A small steering motor must stand in a cast gearbox so that its pinion meshes correctly with the first wheel, 30 mm away. This part joins motor and casting.

Datum: the motor's axis, and the tops of the casting's posts at z = 0.
- Posts with 4 mm dowels, standing 1.9 mm proud, at (-3.73, -17.79) and (-14.73, 22.21).
- Posts for 3.5 mm tapping screws at (-1.73, 25.21) and (10.28, -19.79).
- Motor above: can 36 mm across, pilot 13 mm across and 4.5 mm long, M3 threads at (±12.5, 0).
- Keep clear of a gear of 24.6 mm radius at (29.5, 35.2), a 13.5 mm post at (-20.7, -21.8), and walls at x = -24.8 and y = -25.9.
- Motor torque 0.05 Nm, mass 160 g, shocks of 3 g.
- Backlash in the mesh is 0.16 mm and must not close up.
- Damp air; 30,000 a year.

Position matters here, not strength: 0.05 Nm hardly loads a steel plate. It is stamped from 2 mm DC01 sheet and zinc plated. At 2 mm it also covers the dowels, which stand 1.9 mm proud, one of them partly under the motor.

Blanking alone isn't trusted with the mesh. The pilot hole is blanked at 12 mm, then reamed to 13.05 mm in the same jig as the 4.05 mm hole for the nearer dowel, so their distance holds. The second dowel stands in a slot, 5.5 x 4.15 mm, that points at the first. It stops rotation without fighting over the distance between dowels. The 0.05 mm of play leaves room for the zinc.

With all play one way the motor shifts about 0.08 mm. That takes 0.06 mm of the 0.16 mm backlash.

The four screw holes have clearance and don't locate. The outline steps round the gear, the post and the walls.

CAD program (OpenSCAD, mm):

```openscad
// Motor plate. The origin is the axis of the gearbox's output gear, which puts the motor's axis at (-104.3, -20.2); z = 0 is the tops of the posts.

$fn = 96;

MODULE = 1;
LAST_MODULE = 1.25;
PINION = 12;
WHEEL = 48;
OUTPUT = 66;
STAGE = MODULE * (PINION + WHEEL) / 2;
LAST_STAGE = LAST_MODULE * (PINION + OUTPUT) / 2;
BEARINGS_OF_STAGES = [[LAST_STAGE, 180], [STAGE, 150], [STAGE, 270], [STAGE, 190]];  // from each gear to the one that drives it
MOTOR_AT = [1, 1, 1, 1] * [for (s = BEARINGS_OF_STAGES) s[0] * [cos(s[1]), sin(s[1])]];
PLATE_THICKNESS = 2;
PLATE_SCREWS = [[-106, 5], [-94, -40]];
PLATE_DOWELS = [[-108, -38], [-119, 2]];  // the dowels set the first mesh
PLATE_PIN = 4;
MOTOR_PILOT = 13;
// the first dowel stands in a reamed hole, the second in a slot that points at it; both leave room for the zinc
PLATE_PLAY = 0.05;
PLATE_SLOT = [5.5, 4.15];  // overall length, width

as_blanked = false;

near = PLATE_DOWELS[0];
far = PLATE_DOWELS[1];

// the corners at mid-height of the outline are rounder than those at its ends
OUTLINE = [  // x and y from the motor's axis, corner radius
    [-21, -7, 6],
    [-9, -25, 4],
    [18, -25, 4],
    [18, 5, 6],
    [4, 18, 6],
    [4, 32, 4],
    [-21, 29, 4],
];

function xy(p) = [p[0], p[1]];
function unit(v) = v / norm(v);

// arc of radius r that rounds corner p between its neighbours a and b
function corner_arc(a, p, b, r) =
    let (
        u = unit(a - p),
        v = unit(b - p),
        half = acos(u * v) / 2,
        centre = p + unit(u + v) * r / sin(half),
        middle = atan2(p[1] - centre[1], p[0] - centre[0]),
        sweep = -sign(cross(u, v)) * (90 - half)
    )
    [for (k = [-1 : 1/8 : 1]) centre + r * [cos(middle + k * sweep), sin(middle + k * sweep)]];

module rounded_polygon(corners) {
    n = len(corners);
    polygon([
        for (i = [0 : n - 1])
            each corner_arc(
                xy(corners[(i + n - 1) % n]),
                xy(corners[i]),
                xy(corners[(i + 1) % n]),
                corners[i][2]
            )
    ]);
}

module slot(length, width) {
    hull()
        for (s = [-1, 1])
            translate([s * (length - width) / 2, 0])
                circle(d = width);
}

module plate() {
    linear_extrude(PLATE_THICKNESS)
        difference() {
            translate(MOTOR_AT)
                rounded_polygon(OUTLINE);

            translate(MOTOR_AT) {
                circle(d = as_blanked ? MOTOR_PILOT - 1 : MOTOR_PILOT + PLATE_PLAY);
                for (s = [-12.5, 12.5])
                    translate([s, 0])
                        circle(d = 3.4);
            }

            for (p = PLATE_SCREWS)
                translate(p)
                    circle(d = 4);

            translate(far)
                rotate(atan2(far[1] - near[1], far[0] - near[0]))
                    slot(PLATE_SLOT[0], PLATE_SLOT[1]);

            if (!as_blanked)
                translate(near)
                    circle(d = PLATE_PIN + PLATE_PLAY);
        }
}

plate();
```
